- This is the face of a ball-shaped cat toy: a bulging lens in an opening between two lips. Three steps should curve round the lower side of its smooth middle, as if it looked up at the cat.
- Datum: ball's centre; y rearward, z up, mm.
- The opening is 21 high in front and narrows to a 2.8 slit at the sides. The lips' edges follow circles about axes that lean 38.5° from the vertical. The lips reach y −33.0.
- Behind it: a frame with a round outside of radius 28.35 and a flat front at y −24.3. Two 2 x 6 screws come forward through its 1.2 wall at x ±4, z 5.5.
- If the toy falls on its face it should roll off. Falls of 0.8 m, and claws.
- 100,000 a year, no slides in the mould.

The face must roll off a floor, so it has to stand ahead of the lips. I give it a sphere of 32.8 mm radius, set 0.8 mm forward. Its front reaches y −33.6, about half a millimetre proud.

The steps are circles about an axis that points forward and 38.5° up, the same lean as the lips. Each drops 0.6 mm, and the edges are blended so that claws and dust find no sharp corner. The foot of the lowest step has the same 1.5 mm blend as the others: left plain, it would be an inner corner of about 146°, where dust can settle.

It is moulded in ABS and drawn straight forward, with the parting round the rim. A solid lens would be several millimetres thick and would sink on the surface that everyone looks at, so the back is hollowed to a skin of about 1.5 mm. Two 4 mm bosses stand in the hollow and reach back to the flat seat. The screws bite 4.8 mm into them and don't come through in front. The holes are 7 mm deep, so that they end 1.6 mm behind the face, where the skin is 1.5; holes of 6.2 would leave 2.4 mm there, which sinks more. A faint sink can still show over each boss, as its wall is 1.3 mm thick, and a fine texture on the face hides what remains. The rest of the back clears the frame's round outside by 0.1 mm.

The part in FreeCAD (millimetres):

```python
"""Eye."""

import math

import FreeCAD as App
import Part
from FreeCAD import Vector

SKIN = 1.5
DRAFT = 0.6
LEAD_IN = 0.3
RIM_LEAN = 2
LIP_TILT = 38.5
EYE_R = 32.8
EYE_AHEAD = 0.8  # it stands just proud of the lips, so that the toy rolls off its face
EYE_STEP, EYE_STEPS, EYE_BLEND = 0.6, 3, 1.5
EYE_FIRST, EYE_PITCH, EYE_RISER = 42.9, 4.4, 1.6
EYE_TILT = 38.5
EYE_RIM_TILT, EYE_RIM = 43.5, 61.1
EYE_TOP = 16.8  # half a millimetre under the lip, to clear the gate
EYE_SCREWS = ((-4, 5.5), (4, 5.5))  # x, z: a straight driver reaches the screws from behind
PILOT_D = 1.65
BOSS_D = 4.2
CORE_R = 28.35
MASK_Y = -24.3
FAR = 90


def polar(radius, angle):
    """A point on the middle plane; the angle rises from forward, which is -y."""
    return Vector(0, -radius * math.cos(math.radians(angle)), radius * math.sin(math.radians(angle)))


def post(d, z0, z1, draft=DRAFT):
    """A round post or core pin from its root at z0 to its tip at z1, where it is d across."""
    root = d + 2 * abs(z1 - z0) * math.tan(math.radians(draft))
    return Part.makeCone(root / 2, d / 2, abs(z1 - z0), Vector(0, 0, z0), Vector(0, 0, z1 - z0))


def pilot(z0, z1, d, draft=0.0):
    """A cored hole from its mouth at z0, where it is d across, to z1, with a lead-in."""
    deep = abs(z1 - z0)
    way = math.copysign(1, z1 - z0)
    tip = d / 2 - (deep - LEAD_IN) * math.tan(math.radians(draft))
    points = [(0, 0), (d / 2 + LEAD_IN, 0), (d / 2, LEAD_IN), (tip, deep), (0, deep), (0, 0)]
    profile = Part.makePolygon([Vector(x, 0, z0 + way * z) for x, z in points])
    return Part.Face(profile).revolve(Vector(0, 0, 0), Vector(0, 0, 1), 360)


def screw_hole(z0, z1):
    return pilot(z0, z1, PILOT_D, DRAFT)


def rim_line(latitude, radius, out, within):
    """The ends of a line across the skin at that latitude, which leans a little from square."""
    spot, way = polar(radius, latitude), polar(1, latitude + RIM_LEAN)
    return spot + way * out, spot - way * within


def cone_about(tilt, angle, radius):
    """All that lies within a circle on a ball of that radius; the circle's axis rises by tilt from forward."""
    outer, inner = rim_line(tilt + angle, radius, FAR - radius, radius - 8)
    profile = Part.makePolygon([polar(2, tilt), polar(2 * FAR, tilt), outer, inner, polar(2, tilt)])
    return Part.Face(profile).revolve(Vector(0, 0, 0), polar(1, tilt), 360)


def eye_outline():
    """The two cones between which the eye lies."""
    rim_r = EYE_R - EYE_STEPS * EYE_STEP
    return cone_about(EYE_RIM_TILT, EYE_RIM, rim_r).common(cone_about(LIP_TILT - 90, 90 - LIP_TILT + EYE_TOP, rim_r))


def line(a, b):
    return Part.LineSegment(a, b).toShape()


def ball_arc(a, b):
    """An arc about the origin."""
    return Part.Arc(a, (a + b).normalize() * a.Length, b).toShape()


def blend(corner, way, out, r):
    """The fillet between a riser and the ball's arc at a corner, as points on the arc, midway and on the riser.

    The riser runs along way and faces out; r is negative in a hollow corner.
    """
    reach, rise = corner.Length - r, corner.dot(out) - r
    centre = out * rise - way * math.sqrt(reach**2 - rise**2)
    middle = (centre * (1 / reach) + out).normalize()
    return centre * (corner.Length / reach), centre + middle * r, centre + out * r


def eye_dome(inset, stepped):
    radius, edges = EYE_R - inset, []
    top = spot = polar(radius, EYE_TILT)
    for k in range(EYE_STEPS if stepped else 1):
        angle = EYE_TILT + EYE_FIRST + k * EYE_PITCH - (0 if stepped else 1)
        drop, run = (EYE_STEP, EYE_RISER) if stepped else (EYE_STEPS * EYE_STEP, (EYE_STEPS - 1) * EYE_PITCH + EYE_RISER)
        crest, foot = polar(radius, angle), polar(radius - drop, angle + run)
        if stepped:
            way = (foot - crest).normalize()
            out = Vector(0, -way.z, way.y)
            a, b, c = blend(crest, way, out, EYE_BLEND)
            f, e, d = blend(foot, way, out, -EYE_BLEND)
            edges += [ball_arc(spot, a), Part.Arc(a, b, c).toShape(), line(c, d), Part.Arc(d, e, f).toShape()]
            spot = f
        else:
            edges += [ball_arc(spot, crest), line(crest, foot)]
            spot = foot
        radius -= drop
    end = polar(radius, EYE_TILT + 80)
    edges += [ball_arc(spot, end), line(end, Vector(0, 0, 0)), line(Vector(0, 0, 0), top)]
    dome = Part.Face(Part.Wire(edges)).revolve(Vector(0, 0, 0), polar(1, EYE_TILT), 360)
    return dome.translated(Vector(0, -EYE_AHEAD, 0))


def lens(y, inset):
    """The hollow's outline at y: two arcs that meet at (+-19.5, 0.5), with their corners rounded by 1."""
    half, corner_z, top, bottom, r = 19.5, 0.5, 7.1, -7, 1
    upper_r = (half**2 + (top - corner_z) ** 2) / (2 * (top - corner_z))
    lower_r = (half**2 + (corner_z - bottom) ** 2) / (2 * (corner_z - bottom))
    upper_z, lower_z = top - upper_r, bottom + lower_r
    # centre of the corner's rounding
    a, b = upper_r - r, lower_r - r
    z = (upper_z**2 - lower_z**2 - a**2 + b**2) / (2 * (upper_z - lower_z))
    x = math.sqrt(a**2 - (z - upper_z) ** 2)
    # where the rounding meets the arcs
    k, m = (upper_r - inset) / a, (lower_r - inset) / b
    ux, uz = x * k, upper_z + (z - upper_z) * k
    lx, lz = x * m, lower_z + (z - lower_z) * m
    tip = x + r - inset
    arcs = [
        ((-ux, uz), (0, top - inset), (ux, uz)),
        ((ux, uz), (tip, z), (lx, lz)),
        ((lx, lz), (0, bottom + inset), (-lx, lz)),
        ((-lx, lz), (-tip, z), (-ux, uz)),
    ]
    return Part.Wire([Part.Arc(*[Vector(px, y, pz) for px, pz in arc]).toShape() for arc in arcs])


def make_eye():
    # from the mask's plane, with z forward
    backs = [App.Placement(Vector(x, MASK_Y, z), App.Rotation(Vector(1, 0, 0), 90)) for x, z in EYE_SCREWS]

    hollow = Part.makeLoft([lens(-15, 0), lens(-35, 20 * math.tan(math.radians(DRAFT)))], True, True)
    hollow = hollow.common(eye_dome(SKIN, False))

    boss_dome = eye_dome(SKIN / 2, False)
    bosses = [post(BOSS_D - 0.2, 10, 0).transformed(back.toMatrix()).common(boss_dome) for back in backs]

    eye = eye_dome(0, True).common(eye_outline())
    eye = eye.cut(Part.makeSphere(CORE_R + 0.1))
    eye = eye.cut(hollow)
    eye = eye.fuse(bosses).removeSplitter()
    # leaves about the skin's thickness in front, against sinks
    eye = eye.cut([screw_hole(0, 7).transformed(back.toMatrix()) for back in backs])
    return eye.removeSplitter()


result = make_eye()
Part.show(result)
```
